On a robot's intermediate shaft, something has to keep the belt on a 20-tooth wheel and pass the clamping force on to the bearing above. That is this part's job; we need 500 a year.

Heights are from the toothed wheel's upper face. The bearing's inner ring, 10 mm bore and 14.8 mm outside, starts at 2.5 mm. Its outer ring also starts at 2.5 mm, and its shield, just outside the inner ring, at 2.8 mm; both stand still. The belt's edge runs 0.5 mm below the datum. Its back is 20.9 mm across where it wraps the wheel, whose tips are 18.3 mm across.

The shaft is 10 mm and turns at up to 750 rpm. An M4 screw clamps the whole stack, by estimate with 3 kN.

Two diameters decide this ring. Toward the belt it must stand higher than the belt's back, so the rim is 22 mm, about 0.5 mm proud all round. Toward the bearing it may touch only the inner ring, so a 14 mm boss stays 0.4 mm inside that ring's edge.

The rim is 1 mm thick and the whole part 2.5, which leaves 1.5 mm between the rim and the bearing's standing parts. Outside 19 mm the belt side slopes back by 0.4 mm, so a wandering belt edge isn't scraped.

The bore is 10.1 mm, to slip over the shaft. The boss has 74 mm² of face, so 3 kN presses it with 41 MPa, well within 6061-T6. It is turned and drilled from bar. Both ends are faced, since they lie in the clamped stack and would tilt the bearing if they weren't parallel.

CAD program (build123d, mm):

```python
"""Pinion flange. Its boss bears on the lower bearing's inner ring."""

from build123d import *

ROLL_TEETH = (20, 60)
ROLL_BELT_Z = -14.5
WIDE = 15
FLANGE_T = 1
BELT_SIDE = 0.5
IDLER_Z = (3.5, 28.5)
BEARING = dict(bore=10, outer=26, width=8, flange=28, flange_t=2, rings=(14.8, 22))  # F6000
FLANGE_RIM = {18: 21, 20: 22, 48: 49}
IDLER_HUB_D = 14


def outline(*points):
    with BuildSketch() as sketch:
        with BuildLine():
            Polyline(*points, close=True)
        make_face()
    return sketch.sketch


def turned(*profile, at=((0, 0),), mode=Mode.ADD, on=Plane.XY):
    """Revolves a profile of (diameter, z) about upright axes."""
    solid = revolve(Plane.XZ * outline(*[(d / 2, z) for d, z in dict.fromkeys(profile)]), Axis.Z, mode=Mode.PRIVATE)
    add([on.location * Pos(x, y) * solid for x, y in at], mode=mode)


WIDE_FACE = WIDE + 2 * BELT_SIDE


def flange_bevel(teeth, way=1):
    """Profile of a flange's side toward the belt, at z = 0."""
    return [(FLANGE_RIM[teeth] - 3, 0), (FLANGE_RIM[teeth], 0.4 * way)]


ROLL_Z = ROLL_BELT_Z - BELT_SIDE
PINION_FLANGE_L = IDLER_Z[0] - ROLL_Z - WIDE_FACE

teeth, hole = ROLL_TEETH[0], BEARING["bore"] + 0.1
with BuildPart() as part:
    turned((hole + 0.6, 0), *flange_bevel(teeth), (FLANGE_RIM[teeth], FLANGE_T), (IDLER_HUB_D, FLANGE_T), (IDLER_HUB_D, PINION_FLANGE_L), (hole, PINION_FLANGE_L), (hole, 0.3))

result = part.part
```
